This is the front of a side cabinet that holds resin pumps and tanks. It closes the cabinet round a narrow door and keeps its two side walls square.

From the cabinet's lower edge and middle line:
- The side walls stand behind the front, with their outer faces 172 mm either side and the cabinet's top at 637 mm.
- The door is 244 × 512 mm, centred, with its lower edge at 60 mm. It sits flush in the front.
- Two steel ledges, 300 mm long and 6 mm thick, carry the door's pivots. They are welded on behind, one at the lower and one at the upper edge of the opening.

The tanks don't load it; the door and a knock from a trolley do. Expect drips and wiping with solvent. 120 a year.

One flat sheet, 344 × 637 mm, covers the edges of both side walls, so no cut edge of theirs shows from the front. The opening is 250 × 518 mm, which gives the door an even gap of 3 mm. What remains is a frame 47 mm wide at the sides, 57 mm below and 62 mm above.

Four separate strips would use less sheet, but each corner would have to be welded square and ground flat. Cut by laser from one piece, the opening is square from the start. The door's gap also depends on where the ledges are welded, since they hold its pivots, so they are clamped in a jig that is set from the opening.

DC01 at 1.5 mm is enough, though the ledges end 20.5 mm short of the walls and the sheet must carry the door across. The door weighs about 2 kg. Wide open, its middle is 108 mm in front of the pivots, which are 518 mm apart, so it pulls the upper ledge forward with 20 × 108 / 518 = 4 N, and bends the sheet to less than 10 MPa. The walls back the sheet against a knock. It has no folds: the walls stiffen its outer edges and the ledges two sides of the opening. Nor has it any screw holes, since everything is welded to it. It is powder coated white with the cabinet.

CAD program (OpenSCAD, mm):

```openscad
// Cabinet front.

$fn = 96;

FRAME_LOW = 112;
FRAME_TOP = 750;
TUBE_H = 60;
OPEN_LOW = FRAME_LOW + TUBE_H;
OPEN_TOP = FRAME_TOP - TUBE_H;
SHEET = 1.5;
GAP = 3;
PANEL_H = OPEN_TOP - OPEN_LOW - 2 * GAP;
NARROW_DOOR = [244, PANEL_H];
CABINET_W = 344;
CABINET_LOW = 115;
CABINET_H = 637;
eps = 0.01;

function span(size, middle = 0) = [middle - size / 2, middle + size / 2];

module block(xs, ys, zs) {
    translate([xs[0], ys[0], zs[0]])
        cube([xs[1] - xs[0], ys[1] - ys[0], zs[1] - zs[0]]);
}

difference() {
    block(span(CABINET_W), [0, SHEET], [0, CABINET_H]);
    block(span(NARROW_DOOR[0] + 2 * GAP), [-eps, SHEET + eps], [OPEN_LOW - CABINET_LOW, OPEN_TOP - CABINET_LOW]);
}
```
